- Closes the open ends of the two long tubes in a stone saw's floor frame, so that grit and wash water do not fill them.
- Tube end, measured from the tube's axis: 100 mm wide, 160 mm high, wall 6 mm, outer corner radius 12 mm, cut square. The tube lies level.
- The frame's feet are welded on after the caps. A foot tube stands under each tube end, flush with it, and an 8 mm plate lies flat against each side, over the joint with the cap, up to 8 mm above the axis.
- It stays on for life.
- Both ends of each tube are closed, yet condensation and seepage must find a way out, and so must hot air while the frame is welded.
- No working load, only knocks from boots and pallet trucks.
- Wet hall, stone slurry on the floor.
- 48 a year.

The cap only has to cover a 100 × 160 tube end and let water out. It carries nothing, so 3 mm S235 sheet is enough, and it welds to the 6 mm tube without trouble.

I laser cut it to the tube's own outline, 100 × 160 with 12 mm corners. It sits flush on the end, with no lip to catch slurry, and the weld runs round the edge. Along the bottom, and up both sides to 10 mm above the axis, the weld is ground flush before the foot goes on, or its bead would hold the foot's tube and plates off.

One 6 mm hole lies on the centre line, 60 mm below the axis. It vents the tube during welding and drains it afterwards. The tube's inside floor is 74 mm below the axis, so about 11 mm of water can stay below the hole. I accept that, because a lower hole would come close to the edge weld.

CAD program (CadQuery, mm):

```python
"""Rail cap."""

import cadquery as cq

SHEET = 3
BASE_TUBE = (100, 160, 6)

cap = (
    cq.Workplane("XY")
    .rect(*BASE_TUBE[:2])
    .extrude(SHEET)
    .edges("|Z")
    .fillet(12)
    .cut(cq.Workplane("XY").center(0, -60).circle(6 / 2).extrude(SHEET))  # drain
)

result = cap
```
